An underwater drone carries sealed lamps in open water. This part is the housing of one. Distances are backward from the seat of its front glass.

- Glass: 20.7 mm across, 3 mm thick, sealed by an O-ring of 17 x 1.5 mm. A screw ring with an M22 x 1 inside thread, reaching back to 6.5 mm, presses it down.
- LED board: 14.6 mm across, 1.6 mm thick, on a 0.2 mm thermal pad; a reflector 4.3 mm high and 14.8 mm across stands on it, just short of the glass. It draws 9 W.
- Two leads leave the board 4.8 mm off its centre and run aft, unbroken.
- A saddle of 11 mm radius and a clamp 6.6 mm wide hold the lamp, centred at 13.5 mm. They must also stop it sliding.
- A wall stands at 34 mm; the leads turn ahead of it.
- 1.0 MPa, sea water.
- 16,000 a year.

Heat and pressure both favour metal here. 6061 carries the LED's 9 W to the water, anodising protects it, and every main surface is round, so it is turned from bar.

At the front a 17 mm land, 1.15 mm high, carries the glass; the O-ring lies round it and is squeezed by 23 %. At depth the glass presses on the land with about 270 N over 50 mm², or 5 MPa. Behind the land are the M22 x 1 thread and its relief groove.

The LED room is 15 mm across and 6.2 mm deep, which stops the reflector 0.1 mm short of the glass. A solid web of 6.3 mm behind it takes the heat. One 5 mm hole leads the wires through to a rear cup, 18 mm across and 11 mm deep, which is filled with resin.

Outside, a 22 mm waist, 7 mm wide, lies between 24 mm shoulders, so saddle and clamp also lock the lamp lengthwise. The whole is 23.5 mm long.

The part in CadQuery (millimetres):

```python
"""Lamp body."""

import cadquery as cq

LAMP_D = 24
LAMP_L = 23.5
LAMP_WAIST_D = 22
LAMP_WAIST = (-17, -10)
LAMP_THREAD, LAMP_THREAD_Z, LAMP_RELIEF = 22, -6, 2.15  # M22 x 1
LAMP_LAND_D, LAND_H, LAMP_ROOM_D, LAMP_ROOM, LAMP_CUP_D, LAMP_CUP = 17, 1.15, 15, 6.2, 18, 11
LAMP_LEAD_R, LAMP_LEAD_HOLE = 4.8, 5

LAMP_NOSE = [(LAMP_LAND_D / 2, 0), (LAMP_LAND_D / 2, -LAND_H), (LAMP_THREAD / 2 - 0.6, -LAND_H), (LAMP_THREAD / 2, -LAND_H - 0.6)]
LAMP_SHOULDER = LAMP_THREAD_Z - LAMP_RELIEF

# (radius, z) corners, from the bottom up
profile = [
    (0, -LAMP_L),
    (LAMP_D / 2 - 0.5, -LAMP_L),
    (LAMP_D / 2, 0.5 - LAMP_L),
    (LAMP_D / 2, LAMP_WAIST[0]),
    (LAMP_WAIST_D / 2, LAMP_WAIST[0]),
    (LAMP_WAIST_D / 2, LAMP_WAIST[1]),
    (LAMP_D / 2, LAMP_WAIST[1]),
    (LAMP_D / 2, LAMP_SHOULDER),
    (LAMP_THREAD / 2 - 0.8, LAMP_SHOULDER),
    (LAMP_THREAD / 2 - 0.8, LAMP_THREAD_Z),
    (LAMP_THREAD / 2, LAMP_THREAD_Z),
    *LAMP_NOSE[::-1],
    (0, 0),
]

body = cq.Workplane("XZ").polyline(profile).close().revolve(360, (0, 0), (0, 1))
body = (
    body.faces(">Z").workplane(origin=(0, 0, 0))
    .hole(LAMP_ROOM_D, LAMP_ROOM)
    .pushPoints([(0, LAMP_LEAD_R)])
    .hole(LAMP_LEAD_HOLE)
)
body = body.faces("<Z").workplane(origin=(0, 0, 0)).hole(LAMP_CUP_D, LAMP_CUP)

result = body
```
